The rocking arms of a tracked robot swing on this part. Two frame plates stand 62 mm apart, face to face. An M12 bolt passes through 12.3 mm holes in both and clamps the part between them with about 25 kN. The arm's two bronze bushes, bore 20.06, turn on it; each bears over 18.8 mm, with its middle 9.6 mm from a plate. The arm swings less than 15° each way and presses across the part with up to 5 kN.

In four of the twelve places per robot there is no arm. There a rubber buffer ring, 48 long with a bore of 20, is glued on instead.

Mud and fire water get in, and nobody greases it often. Yearly need: 480.

The plates must clamp the part hard while the arm stays free, so it is a plain tube exactly as long as the gap, 62 mm. The outside is 19.98, which leaves 0.08 mm in the bushes and also suits the buffer's bore. The inside is 12.3, like the plates' holes.

Clamping puts 25 kN on 195 mm² of wall, or 128 MPa, and on 144 mm² at the chamfered ends, or 174. The arm's load bends it with 2.5 kN × 9.6 mm = 24 N·m, about 36 MPa. All this is within what 304 bears, and stainless steel keeps a smooth surface under the bronze where plain steel would rust.

It is turned and parted off from bar, with 0.5 mm chamfers that lead it into the bushes.

CAD program (OpenSCAD, mm):

```openscad
// Pivot sleeve.

$fn = 96;

FRAME_GAP = 62;
PIN_D = 20;
PRESS = 0.02;

PIVOT_HOLE = 12.3;

// Turned tube with all four corners chamfered by edge.
module tube(outer, bore, z0, z1, edge = 0.3) {
    rotate_extrude()
        polygon([
            [bore / 2, z0 + edge],
            [bore / 2 + edge, z0],
            [outer / 2 - edge, z0],
            [outer / 2, z0 + edge],
            [outer / 2, z1 - edge],
            [outer / 2 - edge, z1],
            [bore / 2 + edge, z1],
            [bore / 2, z1 - edge]
        ]);
}

tube(PIN_D - PRESS, PIVOT_HOLE, -FRAME_GAP / 2, FRAME_GAP / 2, 0.5);
```
